Houses one bearing of a roller that carries pressure vessels.

- Datum: the roller's middle plane, distances outward along its axis.
- Sits for good in a steel side plate that lies from 65 to 84 and has a 124.5 mm hole.
- Bearing: sealed, 50 x 90 x 28, from 66 to 94. Its outer ring must be free to float 1.5 mm outward.
- A cap closes the outside: its 89.9 mm spigot reaches in to 95.5, and its 120 mm flange seats at 99 with four M6 screws on a 106 mm circle.
- The roller's end face turns at 60, and at up to 61.5 when the roller floats outward with its bearing.
- Load: a roller takes 44 kN, so 22 kN here.
- Both bearings of a roller must lie in line.
- Welding dust and rain.
- 360 a year.

The side plate is only 19 mm thick and the bearing 28, so the seat needs a ring of its own. I turn it from hollow bar in S355, which welds to the plate without fuss. Its 90 mm seat is finished only after welding, in line with the opposite one, since the weld pulls it out of true. The program draws the finished bore: the ring is turned to 88 mm first, and bored to 90 H7 once it is welded in.

A 124 mm spigot drops into the plate's hole, and a 136 mm collar stops on the plate's outer face, which sets the depth and gives the weld a corner. The ring runs from 62, 2 mm clear of the roller and still 0.5 mm when that has floated outward, to 99, where the cap seats.

The bore is plain right through, so the outer ring can float. The wall beside the bearing is 17 mm, and 22 kN on 90 x 28 mm is only 9 MPa. The wall is there for the screws: M6, 14 mm deep, with 5 mm of metal to the bore.

CAD program (CadQuery, mm):

```python
"""Bearing boss."""

import cadquery as cq

T19 = 19.05
LEAD_IN = 0.6
PITCH = {3: 0.5, 4: 0.7, 5: 0.8, 6: 1, 8: 1.25, 10: 1.5, 12: 1.75, 16: 2, 20: 2.5}

ROLLER_W = 120
PLATE_IN = ROLLER_W / 2 + 5
PLATE_OUT = PLATE_IN + T19
ROLLER_BEARING = (50, 90, 28)
BOSS_D = 136
BOSS_SEAT = 124
BOSS_IN = 62
BOSS_OUT = 99
CAP_SCREWS = (106 / 2, 45, 360, 4)


def blind_thread(body, spots, d, depth):
    top = body.faces(">Z").workplane(origin=(0, 0, 0))
    body = top.polarArray(*spots).hole(d, depth)
    top = body.faces(">Z").workplane(origin=(0, 0, 0))
    return top.polarArray(*spots).hole(round(d - PITCH[d], 1), depth + 2 * PITCH[d])


seat = (
    cq.Workplane("XY", origin=(0, 0, BOSS_IN))
    .circle(BOSS_SEAT / 2)
    .extrude(PLATE_OUT - BOSS_IN)
    .faces("<Z")
    .edges()
    .chamfer(LEAD_IN)
)

collar = (
    cq.Workplane("XY", origin=(0, 0, PLATE_OUT))
    .circle(BOSS_D / 2)
    .extrude(BOSS_OUT - PLATE_OUT)
    .edges("%CIRCLE")
    .chamfer(LEAD_IN)
)

boss = (
    seat.union(collar)
    .faces(">Z")
    .workplane(origin=(0, 0, 0))
    .hole(ROLLER_BEARING[1])
    .edges("%CIRCLE")
    .edges(cq.selectors.RadiusNthSelector(0))
    .chamfer(LEAD_IN)
)
boss = blind_thread(boss, CAP_SCREWS, 6, 14)

result = boss
```
